- Frame of an electric parallel gripper, IP40; 2,000 a year.
- Datum: mid-length, mid-width, z up from the jaws; mm.
- Adapter plates: top z 101, M6 (±51, ±25); sides y ±37.5, M6 x ±20, z 14.5/91.5. Blind threads 10 deep; two diagonal 9 H8 seats a face. M4 earth point.
- Guide rails, 140 long: backs y ±24, tops z 17, M3 at y ±20, x ±27/41/55, dowels (48, 20), (−48, −20). One adjusts sideways.
- Pinion pin: 6 mm, central, upward from z 26; 1,180 N sideways. Racks beside it, one with a fork up to z 48, sweep x ±48, y ±14.
- End plates, x ±55: M4 y ±29.5, z 29, also z 83 at +x; dowels there, z 35. The +x one, the drive plate, has a boss for the screw, 30 round at z 44, that reaches in to x 47.5.
- Caps, x ±74.5: M4 y ±28, z 14.5/94.5; 2 mm pins y ±33.8, z 8.3.
- Inside: motor 36 square, z 79; brake 32 round, z 44; board carrier's hot back y 33.5, M3 at x 13.5/46.5, z 62.5.

Rails, racks, screw and motor all run lengthwise, so one section serves the full 149 mm. I extrude it in 6063-T6, then mill outer faces, seats, windows and threads. Anodising leaves fits, threads and the earth point bare.

- **Walls:** 2.3 mm at the top and at the sides, where a shallow relief takes 0.5 mm of 2.8. The upper corners are 13 mm deep, because an M6 thread 10 deep needs a 12 mm hole that must stay closed.
- **Rail seats:** one rail lies against its shoulder. Behind the other is a 0.3 mm gap, with six M4 set screws through the wall to set the rollers' preload.
- **Pinion pin:** it stands in a bridge between two windows. A rib raises the bridge from z 31.5 to 35.5, which gives the pin a 9.5 mm deep hole instead of 5.5.
- **Heat:** a land on the far wall meets the board carrier at y 33.5, and two countersunk screws draw it there.
- **Ends:** milled back 19.5 mm to the plates' seats.

The part in CadQuery (millimetres):

```python
"""Housing."""

import math
import cadquery as cq

LENGTH, WIDTH, TOP, MID = 149, 75, 101, 51.5
END, SIDE = LENGTH / 2, WIDTH / 2
FLAT_Y = 30.2  # the top mounting face
SHOULDER_Y, SHOULDER_H, SHOULDER_R, CORNER_R = 25, 49.2, 40, 1.2  # where the four shoulders start, from the middle
RELIEF_H, RELIEF = 61, 0.5
MOUNT_DEPTH, SEAT_D, SEAT_DEPTH = 10, 9, 2.1  # the holes end flat, so that they stay blind at this depth
TOP_X, TOP_Y, SIDE_X, SIDE_PITCH, LOW_ROW_Z = 51, 25, 20, 77, 14.5
EARTH_X, EARTH_W, EARTH_FACE, EARTH_DEPTH = -42.5, 12.5, 0.3, 7
CAP_SCREW_Y, CAP_SCREW_PITCH, CAP_THREAD = 28, 80, 10.5
SIDE_ZS = (LOW_ROW_Z, LOW_ROW_Z + SIDE_PITCH)
TOP_HOLES = [(x, y) for x in (-TOP_X, TOP_X) for y in (-TOP_Y, TOP_Y)]
TOP_SEATS = [(-TOP_X, TOP_Y), (TOP_X, -TOP_Y)]
SIDE_HOLES = [(x, z) for x in (-SIDE_X, SIDE_X) for z in SIDE_ZS]  # as seen from that side
SIDE_SEATS = [(-SIDE_X, SIDE_ZS[1]), (SIDE_X, SIDE_ZS[0])]
CAP_SCREWS = [(y, z) for y in (-CAP_SCREW_Y, CAP_SCREW_Y) for z in (LOW_ROW_Z, LOW_ROW_Z + CAP_SCREW_PITCH)]
MOUTH_Y, LEDGE_Z, CHANNEL_Y, CEILING_Z = 31, 6, 24, 17  # the guide channel
PRELOAD_GAP, PRELOAD_XS = 0.3, [22 * k - 55 for k in range(6)]  # behind the far rail, so that it can be set both ways
TUNNEL_Y, TUNNEL_Z, TUNNEL_TOP = 14.5, 19.5, 25.6  # the racks run in it
ROOM_Y, FLOOR_Z, ROOM_TOP = 34.7, 24, 98.7
CHAMBER_Y, CHAMBER_ZS = 23.3, (19.2, 22.2)  # a void in each side, over the rail's seat
ROOF_Y, ROOF_Z, RIB_Y, RIB_Z = 17.5, 31.5, 5.5, 35.5  # the tunnel's roof and its rib carry the pinion's pin
BLOCK_Y, BLOCK_Z = 20, 88  # corners that take the mounting threads
PORT_Y, PORT_ZS, PORT_R, PORT_THREAD = 29.5, (29, 83), 4, 10  # ribs that take the plates' screws
DOWEL_Z, LOW_PORT_TOP, DOWEL_DEPTH = 35, 38.5, 6
PLATE_X, RECESS_Y, RECESS_GAP, RECESS_R = 55, 34, 0.2, 5.5  # both ends are milled back to the plates' seats
WINDOW_X, WINDOW_Y, BRIDGE_X, WINDOW_R = 48.8, 15, 8, 3.2
BOSS_ROOM_D = 34
COOLING_ZS = (50, 72)  # a land on the far wall, on which the board carrier lies
PLATE_DOWELS = [(y, DOWEL_Z) for y in (-PORT_Y, PORT_Y)]
ROLLER_Z = 11.5
RAIL_SCREW_Y = 20
RAIL_SCREW_XS = (-55, -41, -27, 27, 41, 55)
RAIL_DOWEL_X = 48
CAGE_PIN_D = 2
RAIL_DOWELS = [(s * RAIL_DOWEL_X, s * RAIL_SCREW_Y) for s in (-1, 1)]
PIN_SEAT_D = 6
COLLAR_D = 9.5
COLLAR_Z = 26
SCREW_Z = 44
BOSS_X = 47.5
CAP_PINS = [(s * 33.8, 8.3) for s in (-1, 1)]
CAP_PIN_DEPTH = 4.4
DRIVE_BOARD_Z = 57.5
TRAY_Y = 33.5
WALL_NUTS, WALL_SINK_D = [(13.5, 5), (46.5, 5)], 7  # two screws draw the board carrier to the far wall
WALL_SCREWS = [(x, DRIVE_BOARD_Z + y) for x, y in WALL_NUTS]
THREADS = {2.5: (0.45, 2.05), 3: (0.5, 2.5), 4: (0.7, 3.3), 5: (0.8, 4.2), 6: (1, 5)}  # pitch, tap drill
CLEARANCE = {2.5: 2.9, 3: 3.4, 4: 4.5}
DRILL_POINT, FLAT_POINT, LEAD_IN = 140, 180, 0.3
DOWEL_PRESS_D = 2.98  # reamed in aluminium, it keeps a 3 mm dowel


def rounded_outline(corners):
    """A sketch through corners (x, y) or (x, y, radius)."""
    sketch = cq.Sketch().polygon([c[:2] for c in [*corners, corners[0]]])
    for x, y, radius in (c for c in corners if len(c) > 2 and c[2]):
        sketch = sketch.vertices(cq.selectors.NearestToPointSelector((x, y, 0))).fillet(radius).reset()
    return sketch


def both_sides(half):
    """The corners of the right half, bottom to top, and their mirror image."""
    return [*half, *[(-c[0], *c[1:]) for c in reversed(half)]]


def turned(profile):
    """A solid of revolution about Z through (radius, z)."""
    return cq.Workplane("XZ").polyline(profile).close().revolve(360, (0, 0, 0), (0, 1, 0))


def drill_depth(size, thread):
    """A blind tapped hole is drilled two pitches past its thread."""
    return thread + 2 * THREADS[size][0]


def point_length(d, angle=DRILL_POINT):
    return d / 2 * math.tan(math.radians(90 - angle / 2))


def tapped_hole(size, thread, through=False, point=DRILL_POINT):
    """Down from z = 0: lead-in, thread, and the tap drill's end."""
    r, core, depth = size / 2, THREADS[size][1] / 2, drill_depth(size, thread)
    end = [(0, -thread)] if through else [(core, -thread), (core, -depth), (0, -depth - point_length(2 * core, point))]
    return turned([(0, 0), (r + LEAD_IN, 0), (r, -LEAD_IN), (r, -thread), *end])


def seat(d, depth):
    """A flat-bottomed or through bore with its lead-in, down from z = 0."""
    return turned([(0, 0), (d / 2 + LEAD_IN, 0), (d / 2, -LEAD_IN), (d / 2, -depth), (0, -depth)])


def dowel_hole(depth, d=3):
    """For a 3 mm dowel; drilled 2.9 a millimetre deeper than it is sized."""
    return turned([(0, 0), (1.5 + LEAD_IN, 0), (d / 2, -LEAD_IN), (d / 2, -depth), (1.45, -depth), (1.45, -depth - 1), (0, -depth - 1 - point_length(2.9))])


def pin_hole():
    """Drilled for half of a cap's spring pin, down from z = 0."""
    r = CAGE_PIN_D / 2
    return turned([(0, 0), (r + LEAD_IN, 0), (r, -LEAD_IN), (r, -CAP_PIN_DEPTH), (0, -CAP_PIN_DEPTH - point_length(CAGE_PIN_D))])


def fall(distance, radius):
    """How far an arc of that radius has left its tangent."""
    return radius - math.sqrt(radius**2 - max(distance, 0) ** 2)


def full_length(corners):
    """A bar from end to end, with its section in (y, z)."""
    return cq.Workplane("YZ", origin=(-END, 0, 0)).placeSketch(rounded_outline(corners)).extrude(LENGTH)


def crowned_body():
    """Upright sides, and top and bottom that fall away in four shoulders."""
    arc_y = (SHOULDER_Y + SIDE) / 2
    arc_h = SHOULDER_H - fall(arc_y - SHOULDER_Y, SHOULDER_R)
    side_h = SHOULDER_H - fall(SIDE - SHOULDER_Y, SHOULDER_R)
    return (
        cq.Workplane("YZ", origin=(-END, 0, MID))
        .moveTo(-SHOULDER_Y, SHOULDER_H)
        .lineTo(SHOULDER_Y, SHOULDER_H)
        .threePointArc((arc_y, arc_h), (SIDE, side_h))
        .lineTo(SIDE, -side_h)
        .threePointArc((arc_y, -arc_h), (SHOULDER_Y, -SHOULDER_H))
        .lineTo(-SHOULDER_Y, -SHOULDER_H)
        .threePointArc((-arc_y, -arc_h), (-SIDE, -side_h))
        .lineTo(-SIDE, side_h)
        .threePointArc((-arc_y, arc_h), (-SHOULDER_Y, SHOULDER_H))
        .close()
        .extrude(LENGTH)
        .edges("|X and (<Y or >Y)")
        .fillet(CORNER_R)
    )


def housing_profile():
    """The extruded profile, with its section in (y, z)."""
    relief = [(SIDE + 1, MID - RELIEF_H / 2 - 1.2), (SIDE - RELIEF, MID - RELIEF_H / 2 + 0.3), (SIDE - RELIEF, MID + RELIEF_H / 2 - 0.3), (SIDE + 1, MID + RELIEF_H / 2 + 1.2)]
    port_y = PORT_Y - PORT_R
    body = (
        crowned_body()
        .union(full_length(both_sides([(FLAT_Y + 1.4, TOP - 2), (FLAT_Y, TOP, 0.4)])))
        .cut(full_length(relief))
        .cut(full_length([(-y, z) for y, z in relief]))
        .cut(full_length(both_sides([(MOUTH_Y, 0), (MOUTH_Y, LEDGE_Z), (CHANNEL_Y, LEDGE_Z), (CHANNEL_Y, CEILING_Z)])))
    )
    for s in (-1, 1):
        body = body.cut(full_length(box_corners(s * CHAMBER_Y, CHAMBER_ZS[0], s * ROOM_Y, CHAMBER_ZS[1], 1.2)))
    return (
        body.cut(full_length(both_sides([(TUNNEL_Y, TUNNEL_Z, 0.5), (TUNNEL_Y, TUNNEL_TOP, 0.5)])))
        .cut(full_length(both_sides([
            (RIB_Y, RIB_Z, 1), (RIB_Y, ROOF_Z, 1), (ROOF_Y, ROOF_Z, 2), (ROOF_Y, FLOOR_Z, 0.8), (port_y, FLOOR_Z, 1), (port_y, LOW_PORT_TOP, 2), (ROOM_Y, LOW_PORT_TOP, 1),
            (ROOM_Y, PORT_ZS[1] - PORT_R, 1), (port_y, PORT_ZS[1] - PORT_R, 3), (port_y, BLOCK_Z, 1), (BLOCK_Y, BLOCK_Z, 2), (BLOCK_Y, ROOM_TOP, 1.5)])))
        .union(full_length([(ROOM_Y + 0.5, COOLING_ZS[0] - 1.7), (ROOM_Y + 0.5, COOLING_ZS[1] + 1.7), (TRAY_Y, COOLING_ZS[1], 1), (TRAY_Y, COOLING_ZS[0], 1)]))
    )


def box_corners(x0, y0, x1, y1, radius=0):
    return [(x0, y0, radius), (x1, y0, radius), (x1, y1, radius), (x0, y1, radius)]


def recess_corners():
    """What is milled out of each end of the housing, in (y, z)."""
    return box_corners(RECESS_GAP - RECESS_Y, FLOOR_Z + RECESS_GAP, RECESS_Y - RECESS_GAP, BLOCK_Z - RECESS_GAP, RECESS_R)


def face_plane(normal, x_dir, distance):
    return cq.Plane(origin=cq.Vector(*normal) * distance, xDir=x_dir, normal=normal)


def at_points(plane, points, tool):
    """Copies of a tool at points on a plane."""
    return cq.Workplane(plane).pushPoints(points).eachpoint(lambda loc: tool.val().moved(loc), True)


def plate_holes(end):
    """Screw holes for the housing's ribs, in the plate at that end."""
    return [(y, z) for y in (-PORT_Y, PORT_Y) for z in (PORT_ZS if end > 0 else PORT_ZS[:1])]


housing = housing_profile()
top = face_plane((0, 0, 1), (1, 0, 0), TOP)
sides = [face_plane((0, s, 0), (-s, 0, 0), SIDE) for s in (-1, 1)]
for plane, holes, seats in [(top, TOP_HOLES, TOP_SEATS), *[(side, SIDE_HOLES, SIDE_SEATS) for side in sides]]:
    housing = (
        housing.cut(at_points(plane, seats, seat(SEAT_D, SEAT_DEPTH)))
        .cut(at_points(plane, [(*p, -SEAT_DEPTH) for p in seats], tapped_hole(6, MOUNT_DEPTH - SEAT_DEPTH, point=FLAT_POINT)))
        .cut(at_points(plane, [p for p in holes if p not in seats], tapped_hole(6, MOUNT_DEPTH, point=FLAT_POINT)))
    )

# Earth point
earth_face = cq.Workplane(sides[0]).center(EARTH_X, SIDE_ZS[1] + 10).slot2D(20 + EARTH_W, EARTH_W, 90).extrude(-EARTH_FACE)
housing = housing.cut(earth_face).cut(at_points(sides[0], [(EARTH_X, SIDE_ZS[1], -EARTH_FACE)], tapped_hole(4, EARTH_DEPTH)))

# Gap and preload screws behind the far rail
housing = housing.cut(full_length(box_corners(0, LEDGE_Z, CHANNEL_Y + PRELOAD_GAP, CEILING_Z)))
housing = housing.cut(at_points(sides[1], [(x, ROLLER_Z) for x in PRELOAD_XS], tapped_hole(4, SIDE - CHANNEL_Y, through=True)))

# Countersinks for the screws that draw the board carrier to the far wall
housing = (
    housing.copyWorkplane(cq.Workplane(face_plane((0, 1, 0), (-1, 0, 0), SIDE - RELIEF)))
    .pushPoints([(-x, z) for x, z in WALL_SCREWS])
    .cskHole(CLEARANCE[3], WALL_SINK_D, 90, depth=SIDE - TRAY_Y)
)

# Ends: cap threads and pins, plate recesses, plate threads and the drive plate's dowels
for s in (1, -1):
    end, floor = (face_plane((s, 0, 0), (0, s, 0), d) for d in (END, PLATE_X))
    housing = (
        housing.cut(cq.Workplane(floor).placeSketch(rounded_outline(recess_corners())).extrude(END - PLATE_X))
        .cut(at_points(end, CAP_SCREWS, tapped_hole(4, CAP_THREAD)))
        .cut(at_points(end, CAP_PINS, pin_hole()))
        .cut(at_points(floor, plate_holes(s), tapped_hole(4, PORT_THREAD)))
    )
drive_seat = face_plane((1, 0, 0), (0, 1, 0), PLATE_X)
housing = housing.cut(at_points(drive_seat, PLATE_DOWELS, dowel_hole(DOWEL_DEPTH, DOWEL_PRESS_D)))
housing = housing.cut(cq.Workplane(drive_seat).center(0, SCREW_Z).circle(BOSS_ROOM_D / 2).extrude(-(PLATE_X - BOSS_X + 3)))

# Underside: rack window, a way up on each side of the pinion's bridge, pin seat, rail threads and dowels
ceiling = cq.Workplane("XY", origin=(0, 0, CEILING_Z))
window = rounded_outline(box_corners(-WINDOW_X, -WINDOW_Y, WINDOW_X, WINDOW_Y, WINDOW_R))
housing = housing.cut(ceiling.placeSketch(window).extrude(TUNNEL_TOP - 0.1 - CEILING_Z, combine=False))
for x0, x1 in ((-WINDOW_X, -BRIDGE_X), (BRIDGE_X, WINDOW_X)):
    way_up = rounded_outline(box_corners(x0, -WINDOW_Y, x1, WINDOW_Y, WINDOW_R))
    housing = housing.cut(ceiling.placeSketch(way_up).extrude(RIB_Z - CEILING_Z, combine=False))


def under(z):
    return face_plane((0, 0, -1), (1, 0, 0), -z)


housing = (
    housing.cut(cq.Workplane(under(COLLAR_Z)).circle(COLLAR_D / 2 + 0.75).extrude(1))
    .cut(at_points(under(COLLAR_Z), [(0, 0)], seat(PIN_SEAT_D, RIB_Z - COLLAR_Z)))
    .cut(at_points(under(CEILING_Z), [(x, y) for x in RAIL_SCREW_XS for y in (-RAIL_SCREW_Y, RAIL_SCREW_Y)], tapped_hole(3, FLOOR_Z - CEILING_Z, through=True)))
    .cut(at_points(under(CEILING_Z), [(x, -y) for x, y in RAIL_DOWELS], seat(DOWEL_PRESS_D, FLOOR_Z - CEILING_Z)))
)

result = housing
```
